Four of these hold a small round deck 24 mm above the top plate of a camera drone, at the corners of a 45 mm square. A flight controller 36 mm wide stands centrally between them, so its side is 4.5 mm from each part's axis; an M3 screw comes up through the plate, where it also holds a circuit board, and another comes down through the deck. The deck carries only a light antenna mast, so each part sees a few newtons in a hard landing, and 240 are needed a year.

The load is slight, so length, thread and room settle the part. I saw it from 6 mm hexagon bar in 6061-T6, face it to 24 mm and tap both ends M3. Hexagon bar comes with flats, so a spanner can hold the pillar while either screw is tightened, and no flats need milling.

With a flat turned toward the flight controller, 6 mm bar leaves 1.5 mm between them. Bar of 8 mm would leave 0.5 mm, too little for a unit that sits on foam and can move. Round an M3 thread, 6 mm still leaves 1.5 mm of wall at the flats.

Each thread is 8 mm deep. The two drillings leave about 4.5 mm of solid metal between their points, so the screws can't meet.

The part in CadQuery (millimetres):

```python
"""Deck pillar."""

from math import cos, radians, tan
import cadquery as cq

PITCH = {2.5: 0.45, 3: 0.5, 4: 0.7, 6: 1}
M3 = 3
TAP_DEPTH = 8
PILLAR_AF = 6
DECK_PILLAR_H = 24


def drill_depth(d, depth):
    return depth + 2 * PITCH[d]


def tapped(depth=TAP_DEPTH, d=M3):
    """A blind tapped hole below z = 0, with its core drilling."""
    core, floor = (d - PITCH[d]) / 2, drill_depth(d, depth)
    return (
        cq.Workplane("XZ")
        .polyline([(0, 0), (d / 2, 0), (d / 2, -depth), (core, -depth), (core, -floor), (0, -floor - core / tan(radians(59)))])
        .close()
        .revolve(360, (0, 0, 0), (0, 1, 0))
    )


length = DECK_PILLAR_H

post = (
    cq.Workplane("XY")
    .polygon(6, PILLAR_AF / cos(radians(30)))
    .extrude(length)
    .cut(tapped().translate((0, 0, length)))
    .cut(tapped().rotate((0, 0, 0), (1, 0, 0), 180))
)

result = post
```
